- Steadies a tail-sitting drone in yaw, and is one of its two rear feet on the ground.
- Datum: x from the middle (right is negative), y aft, z up from the wing's chord plane; mm.
- Its root sits in a rib's channel. The channel's side wall is at x −134.25 and its end post at y 302. Its ceiling falls from z 10 at y 302 to z 1.7 at y 367. The fairing above ends at y 412, 1.3 thick.
- An elevon swings beyond x −137.
- Standing nose up, the ground plane passes through y 437 at z −9 and y 430 at z −108. Lying level, the ground is at z −108.
- Landing at 0.5 m/s with 2.58 kg: 0.32 J. Stopped within 5 mm, that is 65 N forward on one foot.
- Wet grass, −10 to 35 °C. Mass far aft upsets the balance.
- 200 a year.

The foot's load acts in the plane of the fin, so a thin blade is strong enough if it is deep. This one is 5 mm thick and about 71 mm deep at z −24. The 65 N there act on a lever of 84 mm: 5.5 N m on two 0.75 mm walls is about 4 MPa.

The leading edge slopes aft from the root to y 400, and the trailing edge rakes aft to a heel at y 430, which meets the ground when the aircraft stands. The bottom edge at z −108 meets it when it lies level.

I print it hollow in PA12 powder, to save mass at the tail. The lowest 6 mm stay solid, as they take the knocks. Three 5 mm holes in the inner face let out powder, and later water.

The root fills the channel up to its ceiling and butts on the post, which takes the forward push directly. A small tab carries on the fairing's rear corner.

The part in CadQuery (millimetres):

```python
"""Right ventral fin."""

import math
import cadquery as cq

SHEET = 0.4  # the pod's back, belly and hatch are longer than the printer's chamber, and are vacuum-formed in ASA
FLANGE = 0.75  # end ribs and joint flanges
GLUE = 0.1  # bond line
PLAY = 0.3  # gap behind the rib's end, and between the fairing's edge and the tab
ROOT = 135
ROOT_LEAD = -7
ROOT_TRAIL = 425
THICKNESS, CAMBER, REFLEX = 0.1, 0.01, 0.68  # of the chord; the camber line crosses the chord at the hinge
TRAIL_THICK = 1.2
HINGE_ROOT = 290
TAIL, TAIL_TOP = 437, 22
FAIRING_TRAIL = 412
FAIRING_EDGE = 1.3
STANCE_LEAN = 4  # toward its belly; so little that it doesn't rock over its feet as it settles from an upright landing
STEP_W, STEP_T, STEP_END = 15, 2.4, 421  # the tab on each fin makes the step at the fairing's outer corner
KEEL_EDGE, KEEL_T, KEEL_FOOT = ((302, -10), (352, -24), (400, -108)), 5, 6  # y, z of the leading edge; thickness; the solid foot
KEEL_HEEL = TAIL - (TAIL_TOP - KEEL_EDGE[-1][1]) * math.tan(math.radians(STANCE_LEAN))  # the trailing edge rakes aft from the step to the ground
KEEL_DRAINS = ((KEEL_HEEL - 4, -98), (STEP_END - 3, -8), (312, -6))
ROOT_RIB_END, LAP = 368, 6  # the formed skins are glued over so wide a flange


def foil(t, chord, thick, camber):
    """Aft and up from the leading edge, for t from -1 (trailing edge, below) through 0 to 1 (above)."""
    u = t * t
    half = 1.45 * thick * t * (1 - u) * (1 - 0.35 * u) + TRAIL_THICK / 2 * t * u
    return u * chord, half + 12 * camber * u * (1 - u) * (REFLEX - u)


def root_point(t):
    """The wing's root section; behind the hinge it thins to the fairing's trailing edge, and runs on flat."""
    chord = ROOT_TRAIL - ROOT_LEAD
    aft, z = foil(t, chord, THICKNESS * chord, CAMBER * chord)
    y = ROOT_LEAD + aft
    share = min(max((y - HINGE_ROOT) / (FAIRING_TRAIL - HINGE_ROOT), 0), 1) ** 3
    return y, z + (math.copysign(FAIRING_EDGE / 2, t) - z) * share * (2 - share)


def root_station(y):
    return math.sqrt((y - ROOT_LEAD) / (ROOT_TRAIL - ROOT_LEAD))


def under(y, wall):
    return y, root_point(root_station(y))[1] - wall - SHEET - 2 * GLUE


def make_left_ventral_fin():
    """A hollow blade, whose root is glued into the root rib's channel."""
    front, foot = KEEL_EDGE[0][0], KEEL_EDGE[-1][1]
    x, lap = ROOT - FLANGE - GLUE - KEEL_T / 2, ROOT_RIB_END - 1 + PLAY
    top = [
        (STEP_END, 0),
        (FAIRING_TRAIL - 2 * LAP, 0),
        under(lap + 2 * LAP, GLUE),
        under(lap, GLUE),
        under(lap, FLANGE + GLUE),
        under(front, FLANGE + GLUE),
    ]
    middle = cq.Plane.named("YZ", origin=(x, 0, 0))

    solid_foot = cq.Workplane("XY", origin=(x, TAIL, foot)).box(
        2 * KEEL_T, 400, KEEL_FOOT, centered=(True, True, False)
    )
    room = (
        cq.Workplane(middle)
        .polyline([*KEEL_EDGE, (KEEL_HEEL, foot), (STEP_END, -1), (front, -1)])
        .close()
        .offset2D(-1.4, "intersection")
        .extrude(KEEL_T / 2 - FLANGE, both=True)
        .cut(solid_foot)
    )
    drains = cq.Workplane(middle).pushPoints(KEEL_DRAINS).circle(2.5).extrude(-KEEL_T)

    tab_y = FAIRING_TRAIL + PLAY
    tab = cq.Workplane("XY", origin=(ROOT - STEP_W, tab_y, -STEP_T / 2)).box(
        x + KEEL_T / 2 - (ROOT - STEP_W), STEP_END - tab_y, STEP_T, centered=False
    )

    return (
        cq.Workplane(middle)
        .polyline([*KEEL_EDGE, (KEEL_HEEL, foot), *top])
        .close()
        .extrude(KEEL_T / 2, both=True)
        .edges("|X")
        .edges("<Z")
        .fillet(3)
        .edges()
        .filter(lambda edge: edge.Center().z < KEEL_EDGE[1][1] - 1 and abs(edge.Center().x - x) > 1)
        .fillet(1.2)
        .union(tab)
        .cut(room)
        .cut(drains)  # the holes let powder and water out
    )


result = make_left_ventral_fin().mirror("YZ")
```
